Our vacuum gripper bolts to a robot's ISO tool flange and has to return to the same centre each time it is taken off. Design the piece that does this.

Take the plane where gripper plate and tool flange touch as zero. On the flange's side there is a recess, Ø31.5 H7 and 6 deep. On the gripper's side the 5 mm aluminium plate has a reamed Ø20 through hole on the same axis, and nothing may stand out under it. Four M6 screws carry the 10 kg load, and a separate pin stops the gripper from turning, so this piece only centres. It should stay with the gripper. The hall is damp. One for each robot, 1,000 a year.

A plug with two diameters does the job, turned from 6061-T6 bar in one chucking so that both run true. The screws carry the load, so aluminium is strong enough, and it suits the damp and the aluminium plate.

The lower end is Ø20.05, a press fit in the plate, so the bush stays with the gripper. It is 4.5 long and ends 0.5 above the plate's underside. The head is Ø31.46, which slips into the recess with 0.04 of play. Its step rests on the plate and sets the depth.

The head stands 5 mm high in the 6 mm recess. The 1 mm left over makes sure that plate and flange meet face to face, not on the bush. Chamfers of 0.5 at both ends lead it in.

The part in CadQuery (millimetres):

```python
"""Centring bush."""

import cadquery as cq

EDGE = 0.5  # lead-in chamfer
SLIP = 0.04
PRESS = 0.05
ISO_RECESS = 31.5
ISO_RECESS_DEPTH = 6
MOUNT_THICK = 5
MOUNT_BORE = 20


def bush():
    """Centres the gripper in the tool flange's recess"""
    return (
        cq.Workplane("XY")
        .circle((ISO_RECESS - SLIP) / 2)
        .extrude(ISO_RECESS_DEPTH - 1)
        .faces(">Z")
        .edges()
        .chamfer(EDGE)
        .faces("<Z")
        .workplane()
        .circle((MOUNT_BORE + PRESS) / 2)
        .extrude(MOUNT_THICK - 0.5)
        .faces("<Z")
        .edges()
        .chamfer(EDGE)
    )


result = bush()
```
